- Stops a pool robot's swivelling turret by catching a tooth on its vane; it lets the tooth pass when the vane stands up.
- Datum: axis of the shell's socket, at seat height. "Out" is away from the swivel.
- Pocket: 18.6 x 16.6 mm, the shorter way outward. Its floor lies 2.6 mm down at the axis and falls outward by 14 degrees.
- Socket: 7.2 mm across, 6.9 at its foot, 12.8 mm deep. Under it is a 2.5 mm floor with a 3.3 mm hole, open below.
- Tooth: 8.5 to 15 mm out, resting 2.2 mm to one side of the axis. The corner that bears is 19.7 mm up when caught; the lower edge is 22.7 mm up when free.
- Vane hub: 13 mm across, axis 24.2 mm up, passes overhead as far as 6 mm out, with a 10 mm nose whose slanted end reaches 9 mm.
- Load: 0.6 N steady; 20 N if the turret is forced by hand.
- Underwater; 60,000 a year.

The height is the critical size. The finger ends 21.9 mm up, so it overlaps the caught tooth by 2.2 mm and clears the free one by 0.8 mm.

It can't rise straight from the socket, because the vane's hub passes there. It leans outward and stands upright only from 10.5 to 16.5 mm out, 1.5 mm clear of the hub's end (1 mm as it swings past) and level with the tooth.

The finger is 4.4 mm wide and 6 mm deep. A forced 20 N acts at most 8 mm above the gusset: 160 N mm/19.4 mm³ = 8 MPa, easy for moulded ABS. The gusset widens to 14 mm at the base and spreads the side load.

The 18 x 16 mm base slopes like its pocket and can't turn in it. A round foot fills the socket and takes a thread-forming 2.9 mm screw from below, in a 2.3 mm hole, so the outside shows no screw.

The part in CadQuery (millimetres):

```python
"""Vane stop."""

import math
import cadquery as cq

LEAST_DRAFT = 0.7
PIN_DRAFT = 0.55
PILOT_D = 2.3
BOSS_D = 6.6
STOP_TOP = 144.2
STOP_SEAT_Z = 122.3
STOP_SLOPE = 14
STOP_FOOT_Z = 109.5
STOP_BASE, STOP_FINGER = (18, 16), (-16.5, -10.5)


def tan(degrees):
    return math.tan(math.radians(degrees))


def make_stop():
    """The origin is on the screw's axis at the top of the base; the finger leans toward -y."""
    top, rise = STOP_TOP - STOP_SEAT_Z, tan(STOP_SLOPE)
    foot = STOP_FOOT_Z - STOP_SEAT_Z
    half, (front, back) = STOP_BASE[1] / 2, STOP_FINGER

    base_profile = (
        cq.Sketch()
        .polygon([
            (-half, -half * rise),
            (-half, -half * rise - 2.4),
            (half, half * rise - 2.4),
            (half, half * rise),
            (-half, -half * rise),
        ])
        .vertices()
        .fillet(0.5)
    )
    base = cq.Workplane("YZ").placeSketch(base_profile).extrude(STOP_BASE[0] / 2, both=True, taper=LEAST_DRAFT)

    finger_profile = (
        cq.Sketch()
        .polygon([(3.5, 0), (back, 15), (back, top), (front, top), (front, 11.5), (-4, -2), (3.5, 0)])
        .vertices(cq.selectors.NearestToPointSelector((back, 15, 0)))
        .fillet(3)
        .reset()
        .vertices(cq.selectors.NearestToPointSelector((front, 11.5, 0)))
        .fillet(4)
        .reset()
        .vertices(">Y")
        .fillet(0.8)
    )
    finger = cq.Workplane("YZ").placeSketch(finger_profile).extrude(2.2, both=True, taper=LEAST_DRAFT)

    # gusset
    gusset_sides = (
        cq.Workplane("XZ")
        .polyline([(-7.5, -1), (7.5, -1), (2.1, 14.5), (-2.1, 14.5)])
        .close()
        .extrude(50, both=True)
    )
    gusset = (
        cq.Workplane("YZ")
        .polyline([(4.2, 0.3), (-8.8, 13.9), (-10.3, 12.5), (2, -0.5)])
        .close()
        .extrude(7.5, both=True, taper=LEAST_DRAFT)
        .intersect(gusset_sides)
    )

    boss = (
        cq.Workplane("XY", origin=(0, 0, -1.2))
        .circle((BOSS_D + 0.2) / 2)
        .extrude(foot + 1.2, taper=LEAST_DRAFT)
    )
    pilot = (
        cq.Workplane("XY", origin=(0, 0, foot))
        .circle(PILOT_D / 2)
        .extrude(-2 - foot, taper=PIN_DRAFT)
    )
    return base.union(finger).union(gusset).union(boss).cut(pilot)


result = make_stop()
```
